A small circuit board reads the angle of a magnet on top of a rope drum, and this part holds the board over it. Heights count from the deck, and x from the drum's axis. The drum is Ø25 and 9.6 mm high, its magnet's face is at 10.6 mm, and two ropes reach it at heights of 6 to 8 mm. The board is 1 mm thick, with its sensor on the axis and holes for M2 screws at x = 7, y = ±5.3. It needs 1 to 2 mm of air above the magnet. The deck has M2.5 threads at x = 7, y = ±19. A cover leaves 22 mm of height. Three go into each machine, or 60 a year, in a dry room with no load but the board.

The board must hang over a turning drum while ropes run in from the side, so the holder is a small portal. It is milled from 5 mm flat bar of 6061-T6, drilled and tapped in a jig, and tumbled.

The portal is 46 mm wide and 16 mm high, with an opening 30 mm wide and 13 mm high. At the bar's near face the drum is 11.7 mm wide to each side, so 3.3 mm stay free at each leg. The opening's upper corners are rounded by 5.5 mm, and leave the drum's top edge at least 2.5 mm.

The board is screwed under the 3 mm top beam. Its lower face is then 12 mm up, 1.4 mm above the magnet. The M2 heads hang 2 mm lower and pass the drum's rim with 0.4 mm to spare.

Each leg is 8 mm wide and drilled from top to bottom. An M2.5 × 20 screw goes down through it, with 4 mm in the deck. Above the screws' heads 3.5 mm remain under the cover.

The part in build123d (millimetres):

```python
"""Angle bridge. Holds an angle board over the magnet of the capstan, the rope drum.
z = 0 lies on the deck; x = 0 is the middle of the bar, 7 mm from the drum's axis."""

from build123d import *

CLEARANCE = {2: 2.3, 2.5: 2.8, 3: 3.4, 5: 5.5, 6: 6.6}
ANGLE_SCREWS = (7, 5.3)
BOARD_SCREW = 2
CAPSTAN_X = 15
ANGLE_BRIDGE, ANGLE_BRIDGE_GAP, ANGLE_BRIDGE_SCREWS = (5, 46, 16), (30, 13), 38
UP, DOWN = (Align.CENTER, Align.CENTER, Align.MIN), (Align.CENTER, Align.CENTER, Align.MAX)
THROUGH = 300


def row(count, pitch, middle=0):
    return [middle + pitch * (k - (count - 1) / 2) for k in range(count)]


def facing(way, *points):
    """Places on a face that looks toward way: holes go in against it, screws come from it."""
    return [Location(Plane(origin=p, z_dir=way)) for p in points]


def on_top(z, points):
    return facing((0, 0, 1), *[(x, y, z) for x, y in points])


def hole(places, d, depth=THROUGH):
    with Locations(*places):
        Cylinder(d / 2, depth, align=DOWN, mode=Mode.SUBTRACT)


def angle_screws():
    return [(ANGLE_SCREWS[0], way * ANGLE_SCREWS[1]) for way in (1, -1)]


ANGLE_BRIDGE_X = CAPSTAN_X + ANGLE_SCREWS[0]


def angle_bridge_screws(x=ANGLE_BRIDGE_X):
    return [(x, y) for y in row(2, ANGLE_BRIDGE_SCREWS)]


with BuildPart() as bridge:
    Box(*ANGLE_BRIDGE, align=UP)
    with BuildSketch(Plane.YZ):
        RectangleRounded(ANGLE_BRIDGE_GAP[0], 2 * ANGLE_BRIDGE_GAP[1], 5.5)
    extrude(amount=ANGLE_BRIDGE[0], both=True, mode=Mode.SUBTRACT)
    hole(on_top(ANGLE_BRIDGE[2], angle_bridge_screws(0)), CLEARANCE[2.5])
    hole(on_top(ANGLE_BRIDGE[2], [(0, y) for _, y in angle_screws()]), BOARD_SCREW)

result = bridge.part
```
